This piece ties the back of a joint actuator to the square tube of a robot's upper arm. From the joint axis x runs along the arm, y across; z from the mid-plane.

- Actuator: 56 diameter, back at z 30, M3 threads on a 38 circle (45° and every 90°), screws at most 4.2 deep.
- Hollow bearing axle, pressed in: flange 26 x 1.5 on the actuator's back, then 22.03 diameter.
- Tube: 40 square, starting at x 34. Four 8 mm spacers with M4 threads, at x 41 and 66, y ±9, stand out to z 23.
- A plug 14.6 wide leaves the actuator's side and ends at x 31; keep it in.
- Cover: inside 28.3 from the axis at the mid-plane, drafted to 27.95 at z 33, and at z 33.6, narrowing by x 65 to z 28.6 and, at z 26.5, to y ±15; two M2 screws at radius 25.4, at 135° and 225°.
- The folded arm rests on a pad under x 32, z 28.
- Torque: 30 N m, half the joint's peak.
- 800 a year.

The actuator's back is at z 30 and the tube's face at z 20, so the plate has to step inward. I mill it from 6061; all the seats that must agree are cut in one set-up.

Over the actuator it is 3.2 thick, which fits under the cover. There the axle's flange is sunk 1.5 and trapped against the actuator. The M3 heads are sunk to leave 1.8 of plate, so M3x6 screws reach in exactly 4.2. They must be button heads, 1.65 high, which end at z 33.45; cap heads would hit the cover.

The pad on the tube is 6.3 thick. Its M4 screws have button heads too: seated at z 25.5 and 2.2 high, they end at 27.7, under the cover's 28.6. One spacer gets a round seat, the one across the diagonal a slot, and the other two have room, so the plate is located once only. The two are 30.8 apart: 30 N m gives 970 N on each, or 55 MPa on 8 x 2.2 without any friction.

A pocket clears the plug and its end wall stands 0.4 beyond it. The edges run straight to x 33 to back the cover over the rest pad, and the outer rim is chamfered 0.4 for the cover's corner.

The model, in build123d:

```python
"""Upper idler plate."""

import math
from build123d import *

CLEAR = {2: 2.4, 2.5: 2.9, 3: 3.4, 4: 4.5}
CAP_HEAD = {2: 3.8, 2.5: 4.5, 3: 5.5, 4: 7}
LEAD_IN = 0.4
TUBE_PLAY = 0.2
SLEEVE_D = 8
SLEEVE_SLIP = 8.02
SLEEVE_PROUD = 3
SLEEVE_FLOAT = 0.2
SLEEVE_GRIP = 2.5
SLEEVE_HEAD = 8.2
EDGE_BREAK = 0.4
ACT_SEAT = 56.15
BACK_R = 19
SIZES = {"short": (8, 10, 0), "yaw": (10, 10, 0), "medium": (16, 10, 0), "long": (18, 14, 0), "paired": (16, 10, 11)}  # lengths of gear set and stator stack, and what a pair of output bearings adds
BACK_REACH = 4.2
WINDOW_W = 15.2
SOCKET_L = 8.5
SIDE_SOCKET_X = 12.5
PLUG_L = 5
BOOT_L = 5
AXLE_FLANGE = 26
AXLE_FLANGE_T = 1.5
AXLE_PILOT = 22
UPPER_FLARE = (33, 65)
RIM_SCREW_R = 25.4
RIM_SCREW_AT = (135, 225)
UPPER_TUBE = 40
UPPER_PLATE_R, UPPER_PLATE_OUT, UPPER_PAD_OUT, UPPER_STEP, UPPER_PAD_END = 27.8, 33.2, 26.5, 35, 72
UPPER_BOLTS = [(x, y) for x in (41, 66) for y in (-9, 9)]
UP = (Align.CENTER, Align.CENTER, Align.MIN)
DOWN = (Align.CENTER, Align.CENTER, Align.MAX)
CUT = Mode.SUBTRACT


def polar(r, angles):
    return [(r * math.cos(math.radians(a)), r * math.sin(math.radians(a))) for a in angles]


def length(size):
    return 28 + sum(SIZES[size])


BACK_HOLES = polar(BACK_R, range(45, 360, 90))
LONG_HALF = length("long") / 2


def level(z):
    return Plane.XY.offset(z)


def under(z, points):
    """Places on a face that looks down."""
    return [Pos(x, y, z) * Rot(180, 0, 0) for x, y in points]


def over(z, points):
    """Places on a face that looks up."""
    return [Pos(x, y, z) for x, y in points]


def holes(places, d, depth):
    with Locations(*places):
        Cylinder(d / 2, depth, align=DOWN, mode=CUT)


def counterbored(places, d, sink, depth):
    holes(places, CLEAR[d], depth)
    holes(places, CAP_HEAD[d] + 0.5, sink)


def seat(place, d, depth):
    """A bore with a lead-in."""
    holes([place], d, depth)
    with Locations(place):
        Cone(d / 2, d / 2 + LEAD_IN, LEAD_IN, align=DOWN, mode=CUT)


def disc(d, z0, z1, mode=Mode.ADD):
    with Locations((0, 0, z0)):
        Cylinder(d / 2, z1 - z0, align=UP, mode=mode)


def block(x0, x1, y0, y1, z0, z1, mode=Mode.ADD):
    with Locations((x0, y0, z0)):
        Box(x1 - x0, y1 - y0, z1 - z0, align=Align.MIN, mode=mode)


def pocket(x0, x1, y0, y1, z0, z1, radius):
    with BuildSketch(level(z0)) as plan:
        with Locations(((x0 + x1) / 2, (y0 + y1) / 2)):
            RectangleRounded(abs(x1 - x0), abs(y1 - y0), radius)
    extrude(plan.sketch, z1 - z0, mode=CUT)


def round_corners(sketch, points, radius):
    fillet([v for v in sketch.vertices() if any(math.dist((v.X, v.Y), p) < 0.3 for p in points)], radius)


def tangent(point, r, way):
    """Where a line from the point touches the circle r about the origin."""
    a = math.atan2(point[1], point[0]) + way * math.acos(r / math.hypot(*point))
    return r * math.cos(a), r * math.sin(a)


def paddle(r, points, throat=0):
    """A round end about the origin, joined by tangents to corners that run anticlockwise; throat rounds the first."""
    with BuildSketch() as sketch:
        Circle(r)
        Polygon((0, 0), tangent(points[0], r, -1), *points, tangent(points[-1], r, 1), align=None)
        if throat:
            round_corners(sketch, points[:1], throat)
    return sketch.sketch


RIM_SCREWS = polar(RIM_SCREW_R, RIM_SCREW_AT)


def head_seat(tube):
    return tube / 2 + SLEEVE_PROUD + SLEEVE_GRIP


def sleeve_seats(tube, points):
    """In the face of a plate beside a tube: one round seat, a slot that points at it from across the diagonal, and two seats with room all round; the screws' heads are sunk from behind."""
    face, deep = tube / 2 + TUBE_PLAY, SLEEVE_PROUD - TUBE_PLAY
    first, slotted, fitted, last = points
    seat(under(face, [fitted])[0], SLEEVE_SLIP, deep)
    holes(under(face, [first, last]), SLEEVE_D + 2 * SLEEVE_FLOAT, deep)
    toward = Plane((*slotted, face), x_dir=Vector(fitted) - Vector(slotted), z_dir=(0, 0, 1))
    for wider, depth, taper in ((0, deep, 0), (2 * LEAD_IN, LEAD_IN, 45)):
        with BuildSketch(toward) as slot:
            SlotCenterToCenter(2 * SLEEVE_FLOAT, SLEEVE_SLIP + wider)
        extrude(slot.sketch, depth, taper=taper, mode=CUT)
    holes(over(head_seat(tube), points), CLEAR[4], SLEEVE_GRIP)
    holes(under(head_seat(tube), points), SLEEVE_HEAD, 6)


def plug_pocket(back):
    """In a plate on an actuator's back: room for the side plug, and a wall that keeps it in."""
    pocket(SIDE_SOCKET_X + 4, SIDE_SOCKET_X + SOCKET_L + PLUG_L + BOOT_L + 0.4, -WINDOW_W / 2, WINDOW_W / 2, 0, back, 2.4)


def upper_plate():
    """A disc on the actuator's end, cranked in to a pad whose lips guide the tube. Its straight edges back the cover where the folded arm comes down on the rest pad."""
    half, edge = UPPER_TUBE / 2, UPPER_PLATE_R
    shape = paddle(edge, [(UPPER_FLARE[0], -edge), (41, -22.5), (47, -14.5), (UPPER_PAD_END, -14.5), (UPPER_PAD_END, 14.5), (47, 14.5), (41, 22.5), (UPPER_FLARE[0], edge)])
    with BuildPart() as part:
        with BuildSketch(level(half - 2)) as plan:
            add(shape)
            round_corners(plan, [(47, -14.5), (47, 14.5)], 6.5)
            round_corners(plan, [(UPPER_PAD_END, -14.5), (UPPER_PAD_END, 14.5)], 5)
        extrude(amount=UPPER_PLATE_OUT - half + 2)
        chamfer(part.edges().group_by(Axis.Z)[-1], EDGE_BREAK)  # clears the cover's rounded corner
        block(UPPER_STEP, 80, -30, 30, UPPER_PAD_OUT, 40, CUT)
        block(-30, 24, -30, 30, 0, LONG_HALF, CUT)
        disc(ACT_SEAT, 0, LONG_HALF, CUT)
        block(0, 80, -half - TUBE_PLAY, half + TUBE_PLAY, 0, half + TUBE_PLAY, CUT)
        block(41, 80, -30, 30, 0, half + TUBE_PLAY, CUT)
        pocket(47.5, 60, -9, 9, 0, UPPER_PAD_OUT, 4)
        sleeve_seats(UPPER_TUBE, UPPER_BOLTS)
        holes(over(UPPER_PLATE_OUT, RIM_SCREWS), 2, UPPER_PLATE_OUT - LONG_HALF)
    return part.part


BACK_GRIP = 6 - BACK_REACH  # of a plate under the heads of four M3x6


def axle_seat(face, out):
    """In a plate on an actuator's back: the seat of the idler axle and four screw holes."""
    disc(AXLE_FLANGE + 0.4, face, face + AXLE_FLANGE_T, CUT)
    disc(AXLE_PILOT, face, out, CUT)
    counterbored(over(out, BACK_HOLES), 3, out - face - BACK_GRIP, out - face)


blank = upper_plate()
with BuildPart() as part:
    add(blank)
    axle_seat(LONG_HALF, UPPER_PLATE_OUT)
    plug_pocket(LONG_HALF)

result = part.part
```
